A lathe operator sets feed direction and feed ratio with two knobs on the gearbox cover. Both have three places, and the knob itself must click into them.

Heights are from the cover's face.
- The shaft is 9.95 mm in diameter, stands 18 mm high and has a 4 mm cross hole at 12 mm.
- The cover has three dimples, 3 mm wide, 11 mm from the shaft's axis. The middle one is straight below it. They are 22° apart at one knob and 32° at the other.
- The knob must house a 5 mm ball and its spring. The spring is 4.8 mm outside and 12 mm long when fitted, and starts at 3.9 mm.
- A front plate surrounds the knob with a 32 mm hole.
- Turning takes about 0.3 N m, often with oily fingers.
- The place chosen must be visible from the front.
- 3,000 a year, two per machine.

The detent decides the size of this knob. Its pocket is 5.1 mm wide, 11 mm from the axis and 15.9 mm deep, which is 3.9 mm for the ball plus 12 mm for the spring. A 31 mm knob leaves about 2 mm of metal outside the pocket, or 1.55 mm under the knurl's grooves, and turns in the 32 mm hole with 0.5 mm all round.

At that diameter 0.3 N m needs 0.3 / 0.0155, about 19 N at the rim. A knurled band gives oily fingers a hold, and a shallow groove marks its end. On a smooth rim, at a friction of 0.1, thumb and finger would have to pinch with 19 / (2 × 0.1), about 95 N. The band runs from 4 to 17 mm, straight and at 1 mm pitch, and is rolled before the pocket is drilled behind it. It is first turned to 30.7 mm, as rolling grooves 0.4 mm deep raises it by about 0.3 mm. So it ends at 31 mm and still passes through the 32 mm hole.

The 10 mm bore is blind and 19 mm deep, so it clears the shaft's end and the front stays closed. A 4 mm hole right across the knob takes a pin through the shaft. A 28 mm pin ends 1.5 mm below the surface on both sides.

A pointer line, 0.4 mm deep, is cut in the front, opposite the ball. The knob is turned from 6061 aluminium and painted black. Black on black the line hardly shows, so it is then filled with white paint.

The model, in OpenSCAD:

```openscad
// Selector knob.

$fn = 96;
eps = 0.01;

PLAY = 0.05;
EDGE = 0.4;
BALL = 5;
DIMPLE = 3;
DETENT_SPRING = [4.8, 0.8, 12, 14.5];  // spring: outside, wire, fitted and free length
BALL_Z = sqrt(pow(BALL, 2) - pow(DIMPLE, 2)) / 2;
SPRING_Z = BALL_Z + sqrt(pow(BALL, 2) - pow(DETENT_SPRING[0] - 2 * DETENT_SPRING[1], 2)) / 2;
DETENT_DEPTH = SPRING_Z + DETENT_SPRING[2];
KNOB_DETENT = 11;
KNOB_PIN = [14, 0, 12];
KNOB_D = 31;
KNOB_H = 23.5;
KNOB_KNURL = [4, 17];
KNURL_RIDGES = 96;  // about 1 mm pitch
KNURL_DEPTH = 0.4;
KNOB_POINTER = [[0, 2.5], [0, 13]];
KNOB_TOP_EDGE = 1.5;

module slot(a, b, width) {
    hull()
        for (p = [a, b])
            translate(p) circle(d = width);
}

// A bore going up from z = 0, with a chamfered mouth.
module seat(d, depth, edge = EDGE) {
    rotate_extrude()
        polygon([
            [0, -eps],
            [d / 2 + edge + eps, -eps],
            [d / 2, edge],
            [d / 2, depth],
            [0, depth]
        ]);
}

module groove(inner, outer, z0, z1) {
    rotate_extrude()
        translate([inner / 2, z0])
            square([(outer - inner) / 2, z1 - z0]);
}

// Straight vee grooves round a rim.
module knurl(d, depth, count, z0, z1) {
    translate([0, 0, z0])
        linear_extrude(z1 - z0 + eps)
            for (k = [1 : count])
                rotate(360 * k / count)
                    translate([d / 2, 0])
                        rotate(45) square(depth * sqrt(2), center = true);
}

module body() {
    rotate_extrude()
        polygon([
            [0, PLAY],
            [KNOB_D / 2 - EDGE, PLAY],
            [KNOB_D / 2, PLAY + EDGE],
            [KNOB_D / 2, KNOB_H - KNOB_TOP_EDGE],
            [KNOB_D / 2 - KNOB_TOP_EDGE, KNOB_H],
            [0, KNOB_H]
        ]);
}

module selector_knob() {
    difference() {
        body();
        knurl(KNOB_D, KNURL_DEPTH, KNURL_RIDGES, KNOB_KNURL[0], KNOB_KNURL[1]);
        groove(KNOB_D - 1, KNOB_D + 1, KNOB_KNURL[1], KNOB_KNURL[1] + 1);  // the knurled band ends here
        translate([0, 0, PLAY]) seat(10, 19);
        translate([0, -KNOB_DETENT, 0]) cylinder(d = BALL + 0.1, h = DETENT_DEPTH);
        translate([KNOB_PIN[0] + 2, KNOB_PIN[1], KNOB_PIN[2]])
            rotate([0, -90, 0]) cylinder(d = 4, h = 32);
        translate([0, 0, KNOB_H - 0.4])
            linear_extrude(0.4 + eps)
                slot(KNOB_POINTER[0], KNOB_POINTER[1], 1.5);  // filled with white paint
    }
}

selector_knob();
```
